- Hard base for a pusher motor's bracket, let into the underside of a foam body.
- Positions: x from the centre line, y aft from the wing's datum.
- The foam recess is 44.4 mm wide and runs from y = 147.8 to the trailing edge, about y = 187. The part is glued up against its roof.
- Above it a notch for the motor cuts through that roof, 34 mm wide from y = 158 aft. Foam is left only beside and ahead of the notch.
- The bracket's foot, 26 mm wide and 1.52 mm thick, stands on top. Two M3 × 10 bolts pass at x = ±7, y = 163.5, with a 0.5 mm washer and a 4 mm lock nut below.
- Thrust is 10 N forward, 17 mm above the top face; motor torque peaks at 0.15 N·m.
- 300 a year.

Bolts need something hard to clamp, and the foam needs the load spread over glue. Plywood does both and bonds well; a laser cuts it flat with its holes.

At 3 mm thick, the stack under the bolt heads comes to 9 mm, so a 10 mm bolt still passes through the lock nut. Thrust tips the bracket with 10 N × 17 mm = 170 N·mm. Across the two 3.2 mm holes that is about 3 MPa in the wood.

The plate is 44 mm wide and 37 mm long. It laps 5 mm of foam on each side of the notch. A 28 mm wide cut-out in the front edge leaves two arms, 8 mm wide, that reach 10 mm ahead of the notch. They lengthen the glued base against tipping without the weight of a full plate.

The model, in build123d:

```python
"""Motor tray."""

from build123d import *

NOTCH = (17, 158, 20)
MOTOR_Y = 173
BRACKET_BOLTS = (7, 9.5, 3.4)  # x, ahead of the motor's face, diameter of the holes in the bracket's foot; the tray's are 3.2
MOTOR_TRAY = (44, 148, 185, 3)  # width, y from, to, thickness
SIDES = (1, -1)


def pair(u, v):
    return [(side * u, v) for side in SIDES]


width, y0, y1, thick = MOTOR_TRAY
with BuildPart() as tray:
    with BuildSketch():
        with Locations((0, (y0 + y1) / 2)):
            RectangleRounded(width, y1 - y0, 3)
        with Locations((0, y0)):
            RectangleRounded(2 * NOTCH[0] - 6, 2 * (NOTCH[1] - y0 - 1), 3, mode=Mode.SUBTRACT)
        with Locations(*pair(BRACKET_BOLTS[0], MOTOR_Y - BRACKET_BOLTS[1])):
            Circle(1.6, mode=Mode.SUBTRACT)
    extrude(amount=thick)

result = tray.part
```
